At the rear of a motor shaft a bearing, 62 mm outside and 16 mm wide, must slide endways as the shaft grows. A wave spring, 61.6 × 52.3 mm, pushes it forward with 120 N when squeezed to 2.8 mm. The part seats both in an aluminium casting that reaches 110 °C and is bored to suit. Taking the bearing's rear face as zero, the casting's front face lies 17 mm ahead. A brake is bolted there and must be centred on the bearing's axis; it has a recess of 69.14 mm, 2.5 mm deep, for this. Behind the spring the casting continues with a 52 mm bore that must stay open. Radial load is 1.7 kN. The yearly number is 4,000.

One steel cup can serve bearing, spring and brake, which puts all three on one axis. Steel also opens less round the bearing than bare aluminium would: at 110 °C by about 0.03 mm, as the casting's squeeze eases, against 0.05 mm.

It is turned from C45 tube, 69.1 mm outside, for a 69.0 mm hole in the heated casting; about 0.04 mm of grip remains at 110 °C. The bore is finished in place to 62.02 mm, loose enough for the outer ring to slide.

The floor is 2.2 mm thick, and its upper side lies 2.8 mm behind the bearing, which sets the spring's force. The 53 mm hole in it leaves the 52 mm bore open and still carries nearly the whole width of the spring.

The cup is 24 mm long, so its rim stands 2 mm proud of the casting. The brake's recess fits over that rim with 0.5 mm of depth to spare. Its play is 0.04 mm on the rim as turned, and about 0.09 mm once the casting has squeezed the cup by half of the 0.1 mm; the brake then sits within 0.05 mm of the axis.

The part in FreeCAD (millimetres):

```python
"""Rear liner. A cup: the wave spring lies on its floor, and its rim centres the brake.

Origin in the cup's rear end, z forward; the bearing's rear face lies at z = 5.
Sizes named ..._Z are stations on the shaft, counted from the mounting face at the motor's front.
"""

import FreeCAD as App
import Part
from FreeCAD import Vector

SHRINK = 0.1  # a steel liner in heated aluminium
LEAD_IN = 0.5
FLANGE_T = 19
HOUSING_L = 170
HOUSING_Z = -FLANGE_T - HOUSING_L
SHIELD_T = 17
SHIELD_WEB = 7
SHIELD_Z = HOUSING_Z - SHIELD_T
REAR_BEARING = (30, 62, 16, 40.3, 9.5)
REAR_BEARING_Z = -216
REAR_LINER_D = 69
REAR_LINER_L = 24
REAR_LINER_PROUD = 2
REAR_LINER_HOLE = 53
REAR_SEAT = REAR_BEARING[1] + 0.02
WAVE_H = 2.8


def half_section(*corners):
    """A section to revolve, from (diameter, z) corners."""
    points = [Vector(d / 2, 0, z) for d, z in corners]
    return Part.Face(Part.makePolygon(points + points[:1]))


def ring_corners(bore, outside, length, edge=LEAD_IN):
    """A ring from z = 0 up, with all four edges chamfered."""
    a, b = bore + 2 * edge, outside - 2 * edge
    return [(a, 0), (b, 0), (outside, edge), (outside, length - edge), (b, length), (a, length), (bore, length - edge), (bore, edge)]


LINER_SEAT = SHIELD_WEB + REAR_LINER_PROUD - REAR_LINER_L


def turned_ring(corners):
    return half_section(*corners).revolve(Vector(0, 0, 0), Vector(0, 0, 1), 360)


REAR_LINER_Z = SHIELD_Z + LINER_SEAT
WAVE_SEAT = REAR_BEARING_Z - WAVE_H - REAR_LINER_Z

corners = ring_corners(REAR_SEAT, REAR_LINER_D + SHRINK, REAR_LINER_L)

result = turned_ring([(REAR_LINER_HOLE, 0), *corners[1:7], (REAR_SEAT, WAVE_SEAT), (REAR_LINER_HOLE, WAVE_SEAT)])
Part.show(result)
```
